- End clamp of a motor shaft: it presses the bearing's inner ring toward the shaft's collar and keeps the rotor from pulling out.
- The inner ring has a 15 mm bore and is 19.2 mm across; its outer face is the datum. The shaft ends 1.0 mm inside that face, with an M5 thread on its axis.
- An M5 countersunk screw is used, with a head 11.2 mm across.
- A fixed circlip round it reaches in to 9.9 mm radius. A fixed plate lies 3.5 mm outside the datum; neither may be touched, by the screw either.
- Rotor pull: 412 N at the limit, at up to 3,300 rpm.
- Open to damp from below.
- Two for each of 500 products a year.

The clamp must press on the ring and not on the shaft's end. Its spigot is 14.9 mm across, to centre in the ring's bore, and only 0.6 mm long, so 0.4 mm stays free before the shaft.

The disc is 18.5 mm in diameter. It bears on the inner ring alone and clears the circlip's lugs by 0.65 mm. At 2.5 mm thick it leaves 1 mm to the fixed plate. The countersink takes the whole 11.2 mm head, so the screw is flush and that gap holds for it too. Disc and spigot together are 3.1 mm thick, of which the countersink uses 2.85; a short 5.5 mm clearance hole remains.

The screw's clamping force of up to 5 kN on a ring face of about 78 mm² is about 64 MPa, but the disc also bends: the screw's cone presses at about 4 mm radius and the ring bears at about 8 mm. That is 5,000 × 4 / 2π, or about 3,200 N mm, on a section with a plastic modulus of about 11 mm³: 290 MPa, where soft 303 stainless may yield from 190 MPa. So the screw is tightened to 2 N m and no more, with threadlocker. That gives about 2 kN, nearly five times the rotor's pull, and about 116 MPa in bending, which 303 bears. I turn it from 303 stainless bar for its resistance to damp, with the countersunk side first and then the spigot.

CAD program (CadQuery, mm):

```python
"""Retainer; z = 0 is its countersunk outer face, the ring's face (the datum) is at z = 2.5, and +z points toward the shaft."""

import cadquery as cq

LEAD_IN = 0.3
M5_CLEAR = 5.5
M5_SINK = 11.2
BEARING_BORE = 15
COLLAR_D = 18.5
RING_PLAY = 0.1
RETAINER_T, RETAINER_SPIGOT = 2.5, 0.6

spigot, top = (BEARING_BORE - RING_PLAY) / 2, RETAINER_T + RETAINER_SPIGOT
retainer = (
    cq.Workplane("XZ")
    .polyline([
        (M5_SINK / 2, 0),
        (COLLAR_D / 2 - LEAD_IN, 0),
        (COLLAR_D / 2, LEAD_IN),
        (COLLAR_D / 2, RETAINER_T),
        (spigot, RETAINER_T),
        (spigot, top - LEAD_IN),
        (spigot - LEAD_IN, top),
        (M5_CLEAR / 2, top),
        (M5_CLEAR / 2, (M5_SINK - M5_CLEAR) / 2),
    ])
    .close()
    .revolve(360, (0, 0, 0), (0, 1, 0))
)

result = retainer
```
